- Sits between a truck's drive plate and the slewing bearing from which the steered drive wheel hangs. It must also bring the fixed traction motor in line with the gearbox below.
- Datum: steering axis; z = 0 at the bearing's top face.
- Bearing: the inner ring stands still, with a 115 mm bore, 177.5 mm outside, and twelve M8 threads on a 139 mm circle. The outer ring turns.
- Drive plate: underside at z = 12, top at z = 32, with a 100 mm seat and twelve M8 screws coming down through it on the same circle.
- Motor: stands on the plate's top; its pilot is 79.95 mm in diameter and reaches 8 mm down.
- A shaft coupling 52 mm in diameter turns in the middle. It accepts 0.4 mm of offset.
- Load: up to 13.4 kN upward from the wheel.
- 60 a year.

Three pieces must share one axis, so I let one turned ring locate all three. It is S355, zinc-plated.

- Below, a spigot of 114.95 mm enters the bearing's bore by 6 mm.
- Above, a spigot of 99.9 mm fills the drive plate's seat and ends 1 mm below its top, so the motor's flange still sits on the plate.
- Inside, a straight 80 mm bore takes the motor's pilot and clears the coupling by 14 mm all round.

Motor and bearing have only small running clearances in the ring, well within the coupling's 0.4 mm.

The flange between them is 12 mm thick, to fill the gap. At 162 mm across it stays on the inner ring and can't rub on the turning one. The wheel's 13.4 kN spreads over about 9,500 mm², or 1.4 MPa. Twelve 9 mm holes let the M8 screws pass straight into the bearing, so the ring needs no threads.

The part in OpenSCAD (millimetres):

```openscad
// Motor adaptor.

$fn = 192;

DRIVE_PLATE_Z = 400;
DRIVE_PLATE_T = 20;
RING_Z = 335;
RING_T = 28;
RING_RECESS = 3;
SLEW_BORE = 115;
SLEW_W = 28;
SLEW_PCI = 139;
SLEW_Z = RING_Z + RING_T - RING_RECESS;
ADAPTOR_D = 162;
ADAPTOR_SPIGOT = 100;
ADAPTOR_BORE = 80;
SPIGOT_FIT = 0.1;  // the upper spigot's play in the drive plate's seat, on the diameter
ADAPTOR_T = DRIVE_PLATE_Z - SLEW_Z - SLEW_W;
CLEAR_M8 = 9;
RUNNING_FIT = 0.05;
eps = 0.01;

module ring(diameter, count) {
    for (k = [0 : count - 1])
        rotate([0, 0, 360 * k / count])
            translate([diameter / 2, 0, 0])
                children();
}

module bore(diameter, length) {
    translate([0, 0, -eps])
        cylinder(d = diameter, h = length + 2 * eps);
}

// Half section of a round piece, from (diameter, z) pairs.
module section_of(points) {
    polygon([for (p = points) [p[0] / 2, p[1]]]);
}

low = SLEW_BORE - RUNNING_FIT;
spigot = ADAPTOR_SPIGOT - SPIGOT_FIT;
top = ADAPTOR_T + DRIVE_PLATE_T - 1;

module adaptor() {
    difference() {
        rotate_extrude()
            section_of([
                [ADAPTOR_BORE, -6], [low - 2, -6], [low, -5], [low, 0],
                [ADAPTOR_D, 0], [ADAPTOR_D, ADAPTOR_T],
                [spigot, ADAPTOR_T], [spigot, top - 1], [spigot - 2, top],
                [ADAPTOR_BORE + 2, top], [ADAPTOR_BORE, top - 1]
            ]);
        ring(SLEW_PCI, 12)
            bore(CLEAR_M8, ADAPTOR_T);
    }
}

adaptor();
```
